The pan of a charcoal grill hangs at each end on a loop of 4 mm wire, and this piece joins loop to pan. Take the middle of the pan's upright end wall, at the height of the loop's pivot, as the datum. The loop's two toes lie level along the wall, from 8 to 46 mm either side; there the wire bends, with a 6 mm radius, into legs at 52 mm. The toes must turn freely through 18 degrees as the cook tilts the loop. The wall has M5 holes 12.5 mm above and below the datum, for screws with 15 mm washers. Each loop pulls up with about 25 N. Live coals lie on the other side of the wall, so nothing may depend on paint or plating. There are two per grill, 40,000 a year.

A hat section in 0.8 mm DC01 makes the simplest hinge: its two feet lie on the wall and its groove holds both toes. A progressive die forms it, and it is then tumbled and enamelled, since paint would burn off.

The groove is 4.6 mm high and deep. Enamel of about 0.15 mm on each face leaves the 4 mm wire some 0.3 mm of play, so it still turns.

The strap is 94 mm wide, which covers the toes' straight length and ends at the bends. The feet run 20 mm above and below the pivot, with a 5.5 mm hole in each at 12.5 mm. There the washer's edge is 5 mm from the pivot and clears the groove's bend.

The wire pulls on the groove's side: 25 N × 2.3 mm over 10 mm3 is about 6 MPa, so thin sheet is plenty, even hot.

The part in CadQuery (millimetres):

```python
"""Loop strap. Hat section, screwed to the pan's end over the toes of a loop.

The origin is on the toes' axis, 2.3 out from the datum on the wall; +X points away from the pan, +Z up.
"""

import cadquery as cq

SHEET = 0.8
M5_HOLE = 5.5
SIDES = (-1, 1)
LIFT_D = 4
LIFT_R = 6
LIFT_Y = 52
WIRE_ROOM = LIFT_D / 2 + 0.3
STRAP_H = 20
STRAP_BOLT = 12.5

foot, crown = SHEET / 2 - WIRE_ROOM, SHEET / 2 + WIRE_ROOM
half = SHEET / 2
inner, outer = 1.5 * SHEET - half, 1.5 * SHEET + half  # bend radii

strap = (
    cq.Workplane("XZ")
    .moveTo(foot - half, -STRAP_H)
    .lineTo(foot - half, -crown + half - outer)
    .tangentArcPoint((outer, outer))
    .lineTo(crown - half - inner, -crown + half)
    .tangentArcPoint((inner, inner))
    .lineTo(crown - half, crown - half - inner)
    .tangentArcPoint((-inner, inner))
    .lineTo(foot - half + outer, crown - half)
    .tangentArcPoint((-outer, outer))
    .lineTo(foot - half, STRAP_H)
    .lineTo(foot + half, STRAP_H)
    .lineTo(foot + half, crown + half + inner)
    .tangentArcPoint((inner, -inner))
    .lineTo(crown + half - outer, crown + half)
    .tangentArcPoint((outer, -outer))
    .lineTo(crown + half, -crown - half + outer)
    .tangentArcPoint((-outer, -outer))
    .lineTo(foot + half + inner, -crown - half)
    .tangentArcPoint((-inner, -inner))
    .lineTo(foot + half, -STRAP_H)
    .close()
    .extrude(LIFT_Y - LIFT_R + 1, both=True)
)

holes = (
    cq.Workplane("YZ")
    .pushPoints([(0, k * STRAP_BOLT) for k in SIDES])
    .circle(M5_HOLE / 2)
    .extrude(-WIRE_ROOM)
)

result = strap.cut(holes)
```
